Inside a bale grabber's frame, two of these parts join the bottom beam to the top plate and hold the ends of the cylinders' anchor plates.

Datum: the frame's back plate (front face) and the beam's top.
- The top plate's underside is 425 mm up.
- In front, the top plate folds down into a hood. Its inner face is 126 mm ahead, its lower edge 373 mm up, its inside bend radius 25 mm.
- The front plate, 80 to 86 mm ahead, ends at this part's outer side near the top and needs a tie to the hood.
- Anchor plates butt against the inner side, at heights of 74, 155, 210 and 291 mm. They press it fore and aft with up to 14 kN at about 114 mm up, and 10 kN the other way at about 250 mm.
- Cylinders swing past in front, below the hood.
- 1,200 a year.

The anchor plates push fore and aft, so the part should stand edge-on to that push. It is a rib of 12 mm S355, laser cut, 32 mm deep and welded along the back plate, which acts as its flange.

Below the hood it stays that narrow, to leave the cylinders their room. At the top it widens into a head, 126 mm long and 52 mm high, which fills the hood from back plate to front flange. The front plate's end is welded to the side of this head, and so is tied to the hood.

The inner corner between rib and head has a 20 mm radius, because the load turns there. The head's upper front corner is chamfered 25 mm to pass inside the hood's bend; a square corner would hold the part off its seat.

The part in CadQuery (millimetres):

```python
"""Upright. x runs forward from the back plate's rear face, 6 mm behind the datum; y runs up from the beam's top."""

import cadquery as cq

BACK_T = 6
TOP_T = 10  # the top plate is the frame's top chord
FRAME_H = 515
BEAM_W = 80
INNER_H = FRAME_H - TOP_T
HOOD_D, HOOD_H = 142, 62
HOOD_R = 2.5 * TOP_T
UPRIGHT_W, UPRIGHT_T = 32, 12  # takes the anchor plates' ends to the beam and the hood


def corner(x, y):
    return cq.selectors.NearestToPointSelector((x, y, 0))


# Stands on the beam; its head fills the hood, and ties the hood's flange to the front plate.
top, rib, flange = INNER_H - BEAM_W, BACK_T + UPRIGHT_W, HOOD_D - TOP_T
chin = top + TOP_T - HOOD_H
plate = (
    cq.Workplane("XY")
    .polyline([(BACK_T, 0), (rib, 0), (rib, chin), (flange, chin), (flange, top), (BACK_T, top)])
    .close()
    .extrude(UPRIGHT_T / 2, both=True)
    .edges("|Z").edges(corner(rib, chin)).fillet(20)
    .edges("|Z").edges(corner(flange, top)).chamfer(HOOD_R)
)

result = plate
```
